- Closes an oil filler on a gear housing that runs under vacuum. It is opened for the yearly oil change with an ordinary spanner.
- Datum: the port's machined face, 33 mm across, z = 0.
- Port: M24 × 1.5, clear for 28 mm below the face.
- Beside the ports: at one, the housing's flange begins 20.5 mm from the plug's axis and stands 17 mm above the port's face; at the other, the head of a hexagon plug begins 22 mm from the axis and stands 8 mm above the face.
- Seal: an O-ring 24 × 2 mm in a recess of the port, 29.5 mm across and 1.5 mm deep.
- Load: one bar of air pressing inward.
- PFPE oil inside, cleaning agents outside; no plating that could flake into the oil.
- Two per pump, 1,600 a year.

The O-ring must be squeezed by a fixed amount however hard someone pulls the spanner. So the head lands metal to metal on the port's face: at 31 mm it covers the 29.5 mm recess with a 0.75 mm land all round, and the 2 mm cord is pressed to 1.5 mm, a squeeze of 25%. Air adds only about 70 N.

Below the head the shank stays plain at 24 mm for 1.2 mm, so the ring, whose middle lies 0.75 mm down, sits on a smooth surface. Then comes a 3.3 mm relief groove, 21.5 mm across, where the threading tool runs out, and the thread goes on to 14 mm. The plain part ends 0.3 mm short of the recess's floor, where the port's thread narrows to 22.4 mm. If it reached the floor, 0.1 mm of error on each length would let its shoulder land there first and hold the head up to 0.2 mm off the face. With the same errors, the shorter one stays at least 0.1 mm clear.

The head is 10 mm high. Its lower half stays round and backs the ring evenly; the upper half is a hexagon, 24 mm across flats. Two flats would not be enough: the thread decides which way they face when the plug is tight, and between a flat and the housing's flange there may be only 8.5 mm for an open spanner's jaw, which is about 13 mm wide. A ring spanner, about 36 mm across outside, fits the hexagon in any position and clears the flange by some 2 mm. A bevel at the top takes the sharp corners off the hexagon.

Free-cutting 303 stainless needs no plating. The plug is turned and threaded from bar, and then the flats are milled.

The model, in build123d:

```python
"""Filler plug."""

from build123d import *

M24_FINE = (24, 1.5)
RELIEF = 1.25
FILLER_HEAD, FILLER_HEAD_H, FILLER_FLATS, FILLER_COLLAR, FILLER_LENGTH = 31, 10, 24, 5, 14
FILLER_GLAND = 1.5
SIXTH_TURNS = [Rot(0, 0, 60 * k) for k in range(6)]


def outline(points, plane=Plane.XY):
    """A closed sketch; a third number rounds that corner."""
    with BuildSketch(plane) as sketch:
        Polygon(*[p[:2] for p in points], align=None)
        for p in points:
            if len(p) > 2:
                fillet(sketch.vertices().sort_by_distance((p[0], p[1], 0))[0], p[2])
    return sketch.sketch


def turned(points, mode=Mode.ADD):
    """Revolves an (r, z) section about z."""
    revolve(outline(points, Plane.XZ), Axis.Z, mode=mode)


FILLER_RELIEF = (-FILLER_GLAND - 3, 0.3 - FILLER_GLAND)  # starts above the recess's floor, so that the head lands first


def filler_section():
    """The bevel at the top takes the sharp corners off the hexagon."""
    r, head = M24_FINE[0] / 2, FILLER_HEAD / 2
    return [(0, -FILLER_LENGTH), (r - 1, -FILLER_LENGTH), (r, 1 - FILLER_LENGTH), (r, 0), (head, 0), (head, FILLER_HEAD_H - 2), (head - 3, FILLER_HEAD_H), (0, FILLER_HEAD_H)]


def groove(root, z0, z1):
    """A groove turned into the outside, down to that diameter."""
    turned([(root / 2, z0), (root, z0), (root, z1), (root / 2, z1)], Mode.SUBTRACT)


with BuildPart() as plug:
    turned(filler_section())
    groove(M24_FINE[0] - 2 * RELIEF, *FILLER_RELIEF)
    with Locations(*[turn * Pos(0, FILLER_FLATS / 2, FILLER_COLLAR) for turn in SIXTH_TURNS]):  # hexagon for a ring spanner
        Box(FILLER_HEAD, FILLER_HEAD, FILLER_HEAD_H, align=(Align.CENTER, Align.MIN, Align.MIN), mode=Mode.SUBTRACT)

result = plug.part
```
